Design the floor that closes the underside of a robot arm's base. The housing above has a 100 mm bore and is 107 mm outside; its lower edge sits 3 mm above the floor's underside, and six M2.5 screws come in from the side 6.5 mm above that underside.

Four connectors and a push button face down through the floor. Each has an M16 body, with a fine thread of 1.5 mm pitch on the connectors and 1 mm on the button, and a flange of up to 20 mm. Inside lies a braking resistor, 27 × 27.4 mm with bosses 1 mm long at both ends, held by two M3 screws; it is rated at 25 W and uses the floor as its heat sink.

Some arms stand on the floor alone, on four M6 screws on a 90 mm circle with two 4 mm dowels, and then it carries up to 107 N m of tilt. The joint must keep out splashes to IP54. 1,000 are needed each year.

Heat, threads and tilt all ask for solid metal, so this is a turned and drilled plate of 6061-T6.

The centre is 8 mm thick. That gives the M16 bodies 8 mm of thread and spreads the resistor's heat. It also lets the resistor's two M3 holes stay blind: they end about 1.4 mm short of the underside, so they need no seal.

The rim rises to 13 mm round a 79 mm pocket and gives depth for the M6 threads and dowel holes. On a stand, 107 N m pulls the most loaded M6 screw with 4 × 107 / (4 × 0.09) = 1,190 N, and loads the six side screws with up to about 710 N each in shear.

A 99.92 mm spigot, 10 mm high, centres the floor in the housing. It carries an O-ring groove above the six side threads, so water that passes the screws stops there.

The five ports sit on a 56 mm circle, 55° apart. Their flanges clear each other by about 6 mm, and the free sector takes the resistor.

The model, in FreeCAD:

```python
"""Base floor."""

import FreeCAD as App
import Part
from FreeCAD import Vector

SLIP = 0.04
EDGE = 0.3
CORD = 1.5  # O-ring
GLAND = {CORD: (2.6, 2)}  # its groove: diameter below the bore that is sealed, and width
PITCH = {2.5: 0.45, 3: 0.5, 6: 1}
BASE_D = 107
BASE_BORE = 100
FLOOR_T, FLOOR_WEB, FLOOR_SPIGOT, FLOOR_POCKET, FOOT_PCD = 3, 8, 10, 79, 90
FLOOR_SEAL_Z = 10.5
RESISTOR_HOLES = (18.3, 19.8)  # the braking resistor's case, MIL-PRF-18546 style RE70
RESISTOR_Y = -22
PORT_PCD = 56
PORT_PITCH = 55
PORT_THREAD = 16
UP = App.Rotation()
OVER = App.Rotation(Vector(1, 0, 0), 180)
OUTWARD = App.Rotation(Vector(0, 1, 0), 90)


def spin(corners):
    """Solid turned about Z from its half section, corners (radius, z)."""
    points = [Vector(r, 0, z) for r, z in corners]
    face = Part.Face(Part.makePolygon(points + points[:1]))
    return face.revolve(Vector(0, 0, 0), Vector(0, 0, 1), 360)


def gland(bore, cord, z):
    depth, width = GLAND[cord]
    return bore - depth, z + width / 2, z - width / 2


def circle_of(pcd, z, count, first=0, way=UP):
    """Places on a bolt circle; each Z points out of the work."""
    return [
        App.Placement(Vector(0, 0, 0), App.Rotation(Vector(0, 0, 1), first + 360 * i / count))
        * App.Placement(Vector(pcd / 2, 0, z), way)
        for i in range(count)
    ]


def drill(places, wall, tip):
    """Cutters for one hole pattern; the wall runs down from z = 0 to the drill's tip."""
    cutter = spin([(0, 0.2), (wall[0][0], 0.2), *wall[1:], (0, tip)])
    return [cutter.transformed(place.toMatrix()) for place in places]


def reamed(places, d, depth):
    depth += 1
    return drill(places, [(d / 2, 0), (d / 2, -depth)], -depth - 0.3 * d)


def tapped(places, m, length, pitch=None):
    pitch = pitch or PITCH[m]
    d = m - pitch
    depth = length + 3.6 * pitch
    tap_depth = length + 2 * pitch
    wall = [(m / 2, 0), (m / 2, -tap_depth), (d / 2, -tap_depth), (d / 2, -depth)]
    return drill(places, wall, -depth - 0.3 * d)


def base_floor_section():
    top = FLOOR_T + FLOOR_SPIGOT
    spigot = BASE_BORE / 2 - SLIP
    rim = BASE_D / 2
    pocket = FLOOR_POCKET / 2
    return [
        (spigot - EDGE, top),
        (spigot, top - EDGE),
        (spigot, FLOOR_T),
        (rim - EDGE, FLOOR_T),
        (rim, FLOOR_T - EDGE),
        (rim, EDGE),
        (rim - EDGE, 0),
        (0, 0),
        (0, FLOOR_WEB),
        (pocket, FLOOR_WEB),
        (pocket, top - EDGE),
        (pocket + EDGE, top),
    ]


# Button, Stop, Power, Ethernet, Camera
PORT = [circle_of(PORT_PCD, 0, 1, 90 + i * PORT_PITCH, OVER)[0] for i in range(-2, 3)]


def resistor_screws(z):
    return [
        App.Placement(Vector(side * RESISTOR_HOLES[0] / 2, RESISTOR_Y + side * RESISTOR_HOLES[1] / 2, z), UP)
        for side in (-1, 1)
    ]


def base_floor_holes():
    button, *sockets = PORT
    return (
        tapped(circle_of(BASE_BORE, FLOOR_T + 3.5, 6, 30, OUTWARD), 2.5, 4.6)
        + tapped(circle_of(FOOT_PCD, 0, 4, 45, OVER), 6, 7)
        + reamed(circle_of(FOOT_PCD, 0, 2, 0, OVER), 4, 7)
        + tapped(sockets, PORT_THREAD, FLOOR_WEB, 1.5)
        + tapped([button], PORT_THREAD, FLOOR_WEB, 1)
        + tapped(resistor_screws(FLOOR_WEB), 3, 4)
    )


floor = spin(base_floor_section())
d, a, b = gland(BASE_BORE, CORD, FLOOR_SEAL_Z)
floor = floor.cut(spin([(d / 2, a), (d, a), (d, b), (d / 2, b)]))
floor = floor.cut(base_floor_holes())

result = floor
Part.show(result)
```
